A folded landing leg has to swing open through 50° and push on until its latch drops in. This part drives it, round the leg's pivot.

- It sits on a plastic sleeve, 10 mm across, with 19.7 mm of length between an ear and a washer.
- Fixed side: a flat face 11 mm above the pivot axis, facing down, next to the ear.
- Moving side: a 6 mm peg parallel to the pivot, 16 mm down the leg and 11 mm to its inner side. The open leg points 60° below the outboard horizontal; folding swings it outward and up.
- Torque: at least 0.4 N m with the leg open, at most 1.0 N m folded.
- The latch pin drags on a 26 mm radius with up to 16 N.
- Months folded, then one opening at −90 °C.
- Six a year.

Latch drag is at worst about 0.3 × 16 N × 26 mm = 0.12 N m, so 0.4 N m leaves a good reserve. A torsion coil fits round the sleeve and needs no other guide.

I use 2 mm wire on a 14 mm mean diameter, with 8.3 turns, both taken in place with the leg open. Wound up 70° there, it gives about 0.48 N m; 50° more, folded, gives 0.82. Bending stress is then 820 / 0.785 = 1,040 MPa, which hard-drawn 301 wire can hold through the months of storage.

Folding winds the coil tighter and draws its bore from 12 to 11.8 mm, still free of the sleeve. At 2.1 mm pitch the turns don't rub, and the coil is 19.4 mm long.

Both ends are plain straight legs, 15.3 mm to the flat face and 21 mm to the peg, so it needs no hooks. It is coiled from hard wire and stress relieved.

The model shows the free spring, as it is after stress relief. Coiled to the shape that it has in place with the leg open, it would give no torque there, against the 0.4 N m needed, and the latch could stay out. So it is coiled 70° short of that shape: 8.3 − 70 / 360 = 8.11 turns, 14 × 8.3 / 8.11 = 14.34 mm mean diameter, 2.15 mm pitch, and the legs pointing 142° apart, where in place they stand at 72°.

The model, in FreeCAD:

```python
"""Leg spring, drawn free, as it is after stress relief. In place with the leg open, it is wound up 70 degrees.
z is the pivot axis, away from the ear, and z = 0 lies 1.1 off the ear. In place, +x is turned 102 degrees from outboard, by way of up."""

import math
import FreeCAD as App
import Part
from FreeCAD import Vector

LEG_SPRING = dict(wire=2, radius=7.17, turns=8.3 - 70 / 360, pitch=2.15, legs=(15.3, 21))  # free; wound up to 8.3 turns on a radius of 7, it gives 0.5 N m at the latch


def torsion_spring(wire, radius, turns, pitch, legs):
    """Wound up z from +x, with a straight leg at each end."""
    arcs = round(2 * turns)
    arc = Part.makeHelix(pitch, pitch * turns / arcs, radius).Edges[0]
    path = []
    for i in range(arcs):
        place = App.Placement(Vector(0, 0, pitch * turns * i / arcs), App.Rotation(Vector(0, 0, 1), 360 * turns * i / arcs))
        path.append(arc.transformed(place.toMatrix()))
    profile = Part.Circle(Vector(radius, 0, 0), Vector(0, 2 * math.pi * radius, pitch), wire / 2)
    coil = Part.Wire(path).makePipeShell([Part.Wire([profile.toShape()])], True, True)

    straights = []
    for end, length in zip((0, 1), legs):
        angle = 2 * math.pi * turns * end
        point = Vector(radius * math.cos(angle), radius * math.sin(angle), pitch * turns * end)
        way = Vector(-math.sin(angle), math.cos(angle), 0) * (2 * end - 1)
        # the leg goes on from the end face of the coil
        face = min(coil.Faces, key=lambda f: f.CenterOfMass.distanceToPoint(point))
        straights.append(face.extrude(way * length))
    return coil.fuse(straights)


result = torsion_spring(**LEG_SPRING)
Part.show(result)
```
